The moving cables of a robot end on top of a box at the rear of its outer arm. This part closes the box and holds their fittings. Datum: elbow axis; x points to the rear, in mm.

- The box's top is 112 mm wide at x = 23.5 and narrows evenly to 75 mm at x = 93.
- The box is open on top from x = 36 to x = 86.5. The opening narrows from 92 mm to 65 mm, its rear corners have a radius of 13 mm, and its walls stay as cast.
- M3 threads: (31, ±49.5) and (86, ±33.5).
- To hold: an M25 hose gland with a 33.5 mm foot, three M8 air unions with 11 mm hexagons, and a 15-pole D-sub socket (27 x 10 mm opening, screws 33.3 mm apart).
- The arm's cover overhangs the front with a round tail, 43.5 mm in radius about the elbow axis; it passes 2 mm above the box's top.
- The hose sways with every move and pulls lightly.
- It is lifted off with the fittings in place.
- 1,200 a year.

Under the cover's tail there are only 2 mm, so the part must be thin sheet. At 1.5 mm it leaves 0.5 mm of air. Laser cutting gives the tapered outline and all the openings in one operation without tooling; zinc plating finishes it.

The outline follows the box about 0.5 mm inside its edge, so a small error in the casting doesn't leave the plate standing out. Its front edge is at x = 24.5.

The hose pulls hardest, so its gland takes the middle, at (66, 2), between the four screws. The foot's front edge is then at x = 49, clear of the cover's tail. The air unions form a row on one side at y = −27.5, 13 mm apart, and the D-sub socket lies along the other side at y = 27. That keeps air and signals apart and leaves room to plug in each by hand. The box's wall sets how far out the D-sub socket can sit: its flange, 39.2 x 12.5 mm under the plate, has 1 mm of air at its outer rear corner. At y = 28 it would have only 0.1 mm, and a small error in the casting would keep the plate from lying down.

The model, in CadQuery:

```python
"""Harness plate."""

import math
import cadquery as cq


def polar(r, angle, about=(0, 0)):
    return about[0] + r * math.cos(math.radians(angle)), about[1] + r * math.sin(math.radians(angle))


ARM2 = 150
SHEET = 1.5
CLEAR = {3: 3.4, 4: 4.5, 5: 5.5, 6: 6.6, 8: 9}
NOSE_R, FLANK_R, FLANK_X, RUN_ANGLE = 42, 198, -58, 15
STERN, STERN_R = 94, 10
FLANK_Y = math.sqrt((FLANK_R - NOSE_R) ** 2 - (ARM2 + FLANK_X) ** 2)
PLATE_INSET, PLATE_FRONT, PLATE_SCREWS = 1.4, 24.5, [(x, s * y) for x, y in ((31, 49.5), (86, 33.5)) for s in (-1, 1)]
ARM_GLAND_AT, ARM_UNIONS, ARM_DSUB = (66, 2), [(x, -27.5) for x in (49.5, 62.5, 75.5)], (60, 27)  # the D-sub's flange keeps 1 mm from the box's wall
CONDUIT_THREAD = 25
UNION_THREAD = 8
DSUB_PITCH, DSUB_CUTOUT = 33.3, (27, 10)  # D-sub shell size A, 15 poles
DSUB_SCREWS = [(s * DSUB_PITCH / 2, 0) for s in (-1, 1)]
FLANK_AT = (FLANK_X, -FLANK_Y)


def run_point(inset, x):
    """The point at x on the straight run."""
    start = polar(FLANK_R - inset, 90 - RUN_ANGLE, FLANK_AT)
    return x, start[1] - (x - start[0]) * math.tan(math.radians(RUN_ANGLE))


dsub_cutout = (
    cq.Sketch()
    .rect(*DSUB_CUTOUT)
    .vertices()
    .fillet(2)
    .reset()
    .push(DSUB_SCREWS)
    .circle(1.6)
    .reset()
)

front_x, front_y = run_point(PLATE_INSET, PLATE_FRONT)
stern_x, stern_y = run_point(PLATE_INSET, STERN - PLATE_INSET)

plate = (
    cq.Workplane("XY")
    .polyline([(front_x, -front_y), (stern_x, -stern_y), (stern_x, stern_y), (front_x, front_y)])
    .close()
    .extrude(SHEET)
    .edges("|Z and <X")
    .fillet(2)
    .edges("|Z and >X")
    .fillet(STERN_R - PLATE_INSET)
)

holes = (
    cq.Workplane("XY")
    .pushPoints(PLATE_SCREWS)
    .circle(CLEAR[3] / 2)
    .extrude(SHEET)
    .pushPoints([ARM_GLAND_AT])
    .circle((CONDUIT_THREAD + 0.4) / 2)
    .extrude(SHEET)
    .pushPoints(ARM_UNIONS)
    .circle((UNION_THREAD + 0.3) / 2)
    .extrude(SHEET)
)
dsub = cq.Workplane("XY").placeSketch(dsub_cutout).extrude(SHEET).translate((*ARM_DSUB, 0))

result = plate.cut(holes).cut(dsub)
```
